- Closes the underside of a robot's torso above the turning waist. 100 a year.
- Datum: waist axis and the underside of the torso's metal floor; x forward, depths downward.
- Torso floor: M3 threads at x −33 and 27, y ±38.
- Waist drive: 68 mm across, upright on the axis, fixed to the pelvis. The skirt turns ±90° round it.
- Cables loop down beside the drive, about 37 to 47 mm out on each side and 44 mm behind, and need room to swing.
- Trim band above: lower edge at depth 14.5 at the sides, dropping to 39 at x 58 and to 42 in front of that. Half width 77 at depth 14, 65 at depth 42.
- A guard ring, x −53 to 44, y ±59, 3 mm wide, is bonded under it at depth 38.
- Pelvis parts come up to depth 43.5.
- Fans in the chest draw their air up through the waist.

This is a shallow dish with a large hole in it: the sides carry on the torso's shape, and the floor is there to hold the guard ring. Sintered PA12, with walls and floor 2.4 mm thick, gives the curved sides without a tool.

The floor lies at depth 38, where the ring is bonded on. Its middle is open: 84 mm round the drive, which leaves 8 mm, widened to y ±55 at the sides and to x −49 behind for the cables' loops. In front it runs out through the floor's edge, so there the ring bridges the gap on its own. The floor stops about 20 mm short of the band in front, and that slot stays open for the fans' air. What is left is mostly a rim, so the skirt isn't meant to carry weight.

Four 10.5 mm posts rise from the floor to the torso. The screws go up inside them and clamp only the last 4 mm, so the tall posts aren't squeezed. The skirt goes on from below.

The upper edge follows the trim band with a 0.3 mm gap.

The part in CadQuery (millimetres):

```python
"""Skirt. Z runs up from the ground; the underside of the torso's metal floor, from which the brief counts its depths, is at z = 780."""

import math
import cadquery as cq

WALL, SEAM = 2.4, 0.3  # cover wall; joint between covers
TORSO_ROWS = ((738, -57, 70, 65, 2.8, 2.6, -8), (766, -68, 72, 77, 2.7, 2.7, -10), (804, -77, 80, 85, 2.6, 2.7, -12), (845, -84, 89, 91, 2.5, 2.6, -13), (895, -90, 96, 98, 2.5, 2.6, -15),
              (930, -90, 87, 100, 2.5, 2.7, -16), (955, -86, 68, 98, 2.4, 2.7, -18), (972, -81, 48, 91, 2.2, 2.6, -20), (985, -75, 34, 73, 2, 2.3, -22),
              (996, -66, 26, 49, 2, 2, -20), (1007, -53, 23, 34, 2, 2, -14), (1022, -42, 21, 30, 2, 2, -10), (1044, -40, 20, 29, 2, 2, -10))
FAR = 300


def polar(radius, degrees):
    return radius * math.cos(math.radians(degrees)), radius * math.sin(math.radians(degrees))


BOSS_D = 10.5
SCREW_CLEAR, SCREW_RECESS, SCREW_GRIP = 3.4, 6, 4


def through_rows(rows, count):
    """Rows at even steps, on curves that pass through the given ones and never overshoot them."""
    steps = [math.hypot(b[0] - a[0], max(abs(v - u) for u, v in zip(a[1:4], b[1:4]))) for a, b in zip(rows, rows[1:])]
    rates = [[(v - u) / h for u, v in zip(a, b)] for a, b, h in zip(rows, rows[1:], steps)]
    slopes = [rates[0], *([2 * p * q / (p + q) if p * q > 0 else 0 for p, q in zip(a, b)] for a, b in zip(rates, rates[1:])), rates[-1]]
    out = []
    for i in range(count):
        s, k = i * sum(steps) / (count - 1), 0
        while k < len(steps) - 1 and s > steps[k]:
            s, k = s - steps[k], k + 1
        t, h = s / steps[k], steps[k]
        out.append([(1 + 2 * t) * (1 - t) ** 2 * a + t * (1 - t) ** 2 * h * p + t * t * (3 - 2 * t) * b + t * t * (t - 1) * h * q for a, b, p, q in zip(rows[k], rows[k + 1], slopes[k], slopes[k + 1])])
    return out


def section(z, back, front, half, full_front, full_back, widest, count=12):
    """Evenly spaced points round one row, anticlockwise from its rear left quarter."""
    fine = []
    for k in range(241):
        c, s = polar(1, k * 180 / 240)
        power, reach = (2 / full_front, front - widest) if c > 0 else (2 / full_back, back - widest)
        fine.append(cq.Vector(widest + reach * abs(c) ** power, half * abs(s) ** power, z))
    run = [0]
    for a, b in zip(fine, fine[1:]):
        run.append(run[-1] + (b - a).Length)
    left = []
    for k in range(1, count):
        s = run[-1] * k / count
        i = max(j for j, length in enumerate(run) if length <= s)
        left.append(fine[i] + (fine[i + 1] - fine[i]) * ((s - run[i]) / (run[i + 1] - run[i])))
    points = [cq.Vector(front, 0, z), *left, cq.Vector(back, 0, z), *(cq.Vector(p.x, -p.y, z) for p in reversed(left))]
    return points[count - 3:] + points[:count - 3]


def skin(rows, inset=0):
    """The smooth solid through rows, or the one that lies inset within it, open below and closed above."""
    grid = [section(*row) for row in through_rows(rows, min(2 * len(rows) - 1, 21))]
    last = len(grid) - 1
    wires = []
    for i, ring in enumerate(grid):
        below, above = grid[max(i - 1, 0)], grid[min(i + 1, last)]
        points = [p - (ring[(k + 1) % len(ring)] - ring[k - 1]).cross(above[k] - below[k]).normalized() * inset for k, p in enumerate(ring)]
        if inset and i == 0:
            level = ring[0].z - 0.5
            along = [b - a for a, b in zip(below, above)]
            points = [p + a * ((level - p.z) / a.z) for p, a in zip(points, along)]
        elif inset and i == last:
            points = [cq.Vector(p.x, p.y, ring[0].z - inset) for p in points]
        edge = cq.Edge.makeSpline(points, periodic=True, parameters=list(range(len(points) + 1)))
        wires.append(cq.Wire.assembleEdges([edge]))
    return cq.Workplane(obj=cq.Solid.makeLoft(wires))


FLOOR_Z = 780
SKIRT_SCREWS = [(x, y) for x in (-33, 27) for y in (-38, 38)]
BELT_BOTTOM = ((-100, 762), (-45, 765.5), (-10, 765.5, 120), (30, 757, 100), (58, 741), (58, 730), (120, 730))


def under(line):
    """All that lies under a line of (x, z), or (x, z, radius) where it is rounded."""
    corners = [c[:2] for c in line] + [(line[-1][0], 600), (line[0][0], 600)]
    body = cq.Workplane("XZ", origin=(0, FAR, 0)).polyline(corners).close().extrude(2 * FAR)
    for x, z, radius in [c for c in line if len(c) > 2]:
        body = body.edges(cq.selectors.NearestToPointSelector((x, 0, z))).fillet(radius)
    return body


SKIRT_FLOOR = 742

floor = SKIRT_FLOOR


def slab(front, height):
    """All that lies behind x = front, from the skirt's floor up."""
    return cq.Workplane("XY", origin=((front - FAR) / 2, 0, floor)).box(front + FAR, 2 * FAR, height, centered=(True, True, False))


wall = (
    skin(TORSO_ROWS)
    .intersect(slab(52, 800 - floor))
    .intersect(under([(c[0], c[1] - SEAM, *c[2:]) for c in BELT_BOTTOM]))
    .cut(skin(TORSO_ROWS, WALL))
)
skirt = wall.union(skin(TORSO_ROWS, WALL / 2).intersect(slab(44, WALL)))

base = cq.Workplane("XY", origin=(0, 0, floor - 1))
cable_room = base.center(-2, 0).rect(94, 60).extrude(WALL + 1).edges("|Z").fillet(10)  # room for the waist's cable loop
cross_room = base.center(-3, 0).rect(46, 110).extrude(WALL + 1).edges("|Z").fillet(8)
skirt = skirt.cut(cable_room).cut(cross_room).cut(base.circle(84 / 2).extrude(WALL + 1))

posts = cq.Workplane("XY", origin=(0, 0, floor)).pushPoints(SKIRT_SCREWS).circle(BOSS_D / 2).extrude(FLOOR_Z - floor)
recesses = base.pushPoints(SKIRT_SCREWS).circle(SCREW_RECESS / 2).extrude(FLOOR_Z - SCREW_GRIP - floor + 1)
clearance = base.pushPoints(SKIRT_SCREWS).circle(SCREW_CLEAR / 2).extrude(FLOOR_Z - floor + 2)
skirt = skirt.union(posts).cut(recesses).cut(clearance)

result = skirt
```
